Please design the gear that drives the hollow input of a robot's base reducer. Datum is the reducer's seat face, a ring 78 mm across, with z upward along the axis. On it stands a 58.96 mm pilot, 6 mm high, and in it are six M5 threads, 12 mm deep, on a 69 mm circle. A cable tube of 53 mm passes up the middle. The motor's pinion has 24 teeth of module 2, from z = −1 to 17, on a parallel axis 69 mm away. Its peak torque is 21 N·m, and it reverses constantly. The gear turns at up to 1,870 rpm in gear oil. The room round it is a 98 mm bore with its roof at z = 24. Quantity: 1,500 a year.

The centre distance settles the teeth: 69 mm at module 2 makes 69 teeth in all, less 24, so this gear has 45. Its tip diameter is 94 mm, which leaves 2 mm all round in the bore. The face is 16 mm wide, so the pinion overlaps it by 1 mm at each end and small height errors cost no contact.

Peak torque here is 21 × 45/24 = 39 N·m, or 875 N at the teeth. Constant reversing wears flanks, so the steel is 16MnCr5, hobbed and case-hardened. The teeth are thinned by 0.1 mm to leave room for what the quench moves.

The 59 mm bore centres on the pilot and clears the cable tube by 3 mm. Its play on the pilot is only 0.04 mm, which the quench can use up, so the bore is ground to size after hardening, true to the teeth. Six 5.5 mm holes take the screws, with 5 mm of metal between hole and tooth root. The heads end at z = 21, under the roof. Thick-walled tube as stock saves boring out the middle.

The model, in CadQuery:

```python
"""Centre gear."""

import math
import cadquery as cq


class Gear:
    """Spur teeth from z = start to end."""

    def __init__(self, module, teeth, start, end, shift=0):
        self.module = module
        self.teeth = teeth
        self.start = start
        self.end = end
        self.shift = shift

    @property
    def pitch(self):
        return self.module * self.teeth / 2

    @property
    def tip(self):
        return self.pitch + self.module * (1 + self.shift)


def polar(radius, angle):
    return radius * math.cos(math.radians(angle)), radius * math.sin(math.radians(angle))


CLEAR = {3: 3.4, 4: 4.5, 5: 5.5, 6: 6.6, 8: 9, 10: 11, 12: 13.5}
BACKLASH = {1: 0.05, 1.25: 0.06, 1.5: 0.05, 2: 0.1}

CENTRE_TEETH = Gear(2, 45, 0, 16)
CENTRE_GEAR_BORE = 59
CENTRE_GEAR_BOLTS = (34.5, 6, 5)


def gap_angle(radius, module, teeth, shift, backlash):
    """Half the angle between two 20 degree involute teeth at that radius."""
    pitch, pressure = module * teeth / 2, math.radians(20)
    here = math.acos(min(pitch * math.cos(pressure) / radius, 1))
    return (math.pi * module / 2 - 2 * shift * module * math.tan(pressure) + backlash) / (2 * pitch) + math.tan(here) - here - math.tan(pressure) + pressure


def spur_teeth(gear):
    """The gaps between the teeth."""
    root, past = gear.tip - 2.25 * gear.module, gear.tip + 0.35 * gear.module
    middle = (root + past) / 2

    def flank(r, side, about):
        half = math.degrees(gap_angle(r, gear.module, gear.teeth, gear.shift, BACKLASH[gear.module]))
        return polar(r, about + side * half)

    gaps = cq.Workplane("XY", origin=(0, 0, gear.start - 1))
    for k in range(gear.teeth):
        about = (180 + 360 * k) / gear.teeth
        gaps = (
            gaps.moveTo(*flank(root, -1, about))
            .threePointArc(flank(middle, -1, about), flank(past, -1, about))
            .lineTo(*flank(past, 1, about))
            .threePointArc(flank(middle, 1, about), flank(root, 1, about))
            .close()
        )
    return gaps.extrude(gear.end - gear.start + 2)


radius, count, size = CENTRE_GEAR_BOLTS

result = (
    cq.Workplane("XY")
    .circle(CENTRE_TEETH.tip)
    .circle(CENTRE_GEAR_BORE / 2)
    .extrude(CENTRE_TEETH.end)
    .edges("%CIRCLE")
    .chamfer(0.5)
    .cut(spur_teeth(CENTRE_TEETH))
    .faces(">Z")
    .workplane(origin=(0, 0, CENTRE_TEETH.end))
    .polarArray(radius, 180 / count, 360, count)
    .hole(CLEAR[size])
)
```
